A robot's elbow housing is open on one side, where two motors and their cables stick out. The opening needs a lid that comes off for service.

Places are (forward, up) in mm from the elbow's axis; depths are out from the housing's face.
- The face runs from (−122.5, −108.5) to (155.5, 184.5). Its rim is 28 mm wide in front and 9 to 10 elsewhere, except behind, from 80 to 146 up, where it is only the 3 mm edge of a steel hatch, which takes flange sealant. The face's lower rear corner is rounded at 46.5 mm, the opening's at 39.
- M5 threads: (140, −96), (140, −15), (140, 78), (140, 167), (−56, 189), (18, 189), (−126, −50).
- A rubber gasket between them is 0.8 mm thick when squeezed.
- A motor 80 mm square, centred at (−62.5, 0), stands out 81 mm; its end cap, which begins 51 mm out, narrows from 77 mm to 74 and is at most 66 over the last 8 mm. The cables just above the motor need 60 mm.
- Elsewhere, a smaller motor and the cables need 40 mm.
- Water mist, IP54; knocks, but no working load.
- 400 a year, from a foundry with a machine shop.

The deep room is needed only over and beside one motor, so the lid has two steps: a low hump over the whole opening and a second one that rises to 102 mm over the large motor. One hump of full height would be bulkier for nothing.

Sand casting in A356 suits the shape and the foundry. The walls are 5 mm, and thicken to 7 up the front and upper slopes of the higher hump. The humps' sides slope by more than 5°, so they leave the sand easily. Inside, about 3 mm remain beside the large motor and 16 mm beyond its end.

The flange is 7.2 mm thick after its joint face is milled flat for the gasket. At the lower rear corner the feet of both humps are rounded at 43 mm, 38 inside, which leaves 8 mm of that face on the housing's rim, and there are 8 or more elsewhere but at the hatch. A low hump rounded at only 19 mm inside, as at its other corners, would leave about 1.4 mm there; a sand casting can stray by as much, and would then let water mist in. At the hatch the gasket rests on only 2.5 mm of steel, so the flange's rear edge stands 2.3 mm beyond the gasket. If it ended barely 0.3 mm beyond, a casting that strays could uncover most of that steel. Four screws pass through the flange in front, where the rim is wide. The other three stand outside the edge, so the flange has round ears there. Each hole has a 10 mm spotface for the screw head. A rib up to 10 mm wide runs down the front slope of the higher hump. The lid is painted.

CAD program (CadQuery, mm):

```python
"""Elbow cover. X is forward and Z up from the elbow's axis; the housing's face lies at y = -78, and outward is toward -Y."""

import math
import cadquery as cq

DRAFT = 3
CLEARANCE = 5.5  # M5
COUNTERBORE = 10
GASKET = 0.8

FACE_Y = -78
PARTING_Y = FACE_Y + 2
EARS = ((-56, 189), (18, 189), (-126, -50))
SCREWS = (*((140, z) for z in (-96, -15, 78, 167)), *EARS)
SCREW_GRIP, SPOTFACE = 6, 4
COVER_FLANGE, COVER_WALL = 8, 5
COVER_HUMPS = [((-120, 128, -104, 178, 24), -128, (-112, 112, -95, 171, 26), 16), ((-118, 126, -102, 150, 26), -180, (-104, 56, -82, 60, 16), 11)]  # foot, height, top, edge
COVER_CORNER = 43  # of both feet, low at the rear, where the housing's rim is rounded widely
COVER_RIB, COVER_RIB_HALF = [(56, -176), (131, -84), (108, -84)], 5


def outline(y, sides, radii, by=0):
    """A rectangle with rounded corners at a level, made smaller all round; the radii run from the low rear corner to the low front one and on."""
    u0, u1, v0, v1 = sides[0] + by, sides[1] - by, sides[2] + by, sides[3] - by
    a, b, c, d = (r - by for r in radii)
    return (
        cq.Workplane("XZ", origin=(0, y, 0))
        .moveTo(u0, v1 - d)
        .lineTo(u0, v0 + a)
        .tangentArcPoint((u0 + a, v0), relative=False)
        .lineTo(u1 - b, v0)
        .tangentArcPoint((u1, v0 + b), relative=False)
        .lineTo(u1, v1 - c)
        .tangentArcPoint((u1 - c, v1), relative=False)
        .lineTo(u0 + d, v1)
        .tangentArcPoint((u0, v1 - d), relative=False)
        .close()
        .val()
    )


def hipped(foot, top, edge):
    """A body with sloping sides from one outline to another, its top edge rounded."""
    solid = cq.Solid.makeLoft([foot, top], True)
    return cq.Workplane(obj=solid).faces("<Y").edges().fillet(edge)


def elbow_hump(wall=0):
    low, high = (
        hipped(
            outline(PARTING_Y, foot[:4], (COVER_CORNER, foot[4], foot[4], foot[4]), wall),
            outline(y + wall, top[:4], (top[4],) * 4, wall),
            edge - wall,
        )
        for foot, y, top, edge in COVER_HUMPS
    )
    return low.union(high)


def elbow_cover_body():
    slope = math.tan(math.radians(DRAFT))

    # the rear edge overhangs the gasket, for the hatch's sake
    sides, radii = (-125, 156, -109, 185), (30, 15, 11, 25)
    top = FACE_Y - COVER_FLANGE
    body = hipped(outline(PARTING_Y, sides, radii), outline(top, sides, radii, (PARTING_Y - top) * slope), 2)

    height = PARTING_Y - top + 1
    cone = cq.Solid.makeCone(9, 9 - height * slope, height, cq.Vector(0, PARTING_Y, 0), cq.Vector(0, -1, 0))
    ear = cq.Workplane(obj=cone).faces("<Y").edges().fillet(1)
    for x, z in EARS:
        body = body.union(ear.translate((x, 0, z)))

    body = body.union(elbow_hump())

    rib = (
        cq.Workplane("XZ", origin=(0, FACE_Y, 0))
        .center(95, 0)
        .rect(110, 2 * COVER_RIB_HALF)
        .extrude(FACE_Y - COVER_HUMPS[1][1], taper=1.5)
        .intersect(cq.Workplane("XY").polyline(COVER_RIB).close().extrude(10, both=True))
    )
    return body.union(rib)


cover = elbow_cover_body().cut(elbow_hump(COVER_WALL))

# joint face
cover = cover.cut(cq.Workplane("XZ", origin=(0, FACE_Y - GASKET, 0)).rect(2000, 2000).extrude(-20))

# screw holes
cover = (
    cover.copyWorkplane(cq.Workplane("XZ", origin=(0, FACE_Y - SCREW_GRIP - SPOTFACE, 0)))
    .pushPoints(SCREWS)
    .cboreHole(CLEARANCE, COUNTERBORE, SPOTFACE)
)

result = cover
```
